Design the upright seat between a rail car's frame and a wheel-bearing housing. Taking the axle's centre as datum, the frame's upright plate is 110 mm away and 100 mm wide, and its bend begins 85 mm above the axle; its lower end is 150 mm below the axle. The housing's face is 100 mm away and has a vertical groove 30.5 mm wide and 6 mm deep, ending 98 mm below the axle. Between seat and housing goes a shim, nominally 2 mm, with a 31 mm slot; it slides up from below and needs guiding. An M20 bolt passes through 120 mm below the axle, from a 24 mm hole in the housing into a nut welded behind the plate's own 22 mm hole once the seat is on. Another seat above the housing already fixes it sideways. Travel forces reach 9 kN. The seat is welded on in a jig, which may leave it a millimetre or two off sideways. Yearly need: 480.

Two seats must not both fix the housing sideways, because welding will never line them up. This one therefore only backs the housing and guides the shim. Its tongue is 26 mm wide in the 30.5 mm groove, which leaves just over 2 mm each way for jig scatter and weld pull.

The pad is S235, 210 × 80 × 8 mm. With the 2 mm shim, the 8 mm fills the gap between frame and housing. It stops 60 mm above the axle, clear of the plate's bend. I mill it loose, because machining a small block is far cheaper than machining a finished frame.

The tongue stands 6 mm proud, so it passes through the shim and still enters the groove by 4 mm. It is 120 mm long with chamfered top edges, and lies 27 mm in from the pad's long edges, away from the weld heat. A 22 mm hole clears the M20 bolt by 1 mm all round. If the jig leaves the pad 2 mm off, pad and plate still leave 20 mm clear between them, just enough for the bolt; so the nut is welded on last, centred by a bolt through both holes. That puts the bolt 1 mm off, and the housing's hole allows 2 mm. Pad and nut are both welded to the frame, so the room for adjustment lies in the housing's 24 mm hole.

CAD program (build123d, mm):

```python
"""Side pad. x = 0 is level with the axle, and +x points down; z = 0 lies on the frame's plate, and +z points to the housing."""

from build123d import *

PAD_W, PAD_T, PAD_FROM, PAD_TO = 80, 8, -60, 150
TONGUE_H = 6
TONGUE_FROM = -35
TONGUE_TO = 85
SIDE_TONGUE_W = 26  # on the upright pad it only guides the shim: its groove leaves 2 each way for what the welds pull
LEAD_IN = 1
FOOT_BOLT = 120
CLEAR = {5: 5.5, 8: 9, 10: 11, 12: 13.5, 16: 17.5, 20: 22, 24: 26}


def pad_outline():
    with BuildSketch() as face:
        with Locations(((PAD_FROM + PAD_TO) / 2, 0)):
            RectangleRounded(PAD_TO - PAD_FROM, PAD_W, 3)
    return face.sketch


tongue = SIDE_TONGUE_W

with BuildPart() as pad:
    extrude(pad_outline(), PAD_T)
    with Locations((TONGUE_FROM, 0, PAD_T)):
        Box(TONGUE_TO - TONGUE_FROM, tongue, TONGUE_H, align=(Align.MIN, Align.CENTER, Align.MIN))
    chamfer(pad.edges().filter_by(Axis.X).group_by(Axis.Z)[-1], LEAD_IN)
    with Locations((FOOT_BOLT, 0)):
        Hole(CLEAR[20] / 2)

result = pad.part
```
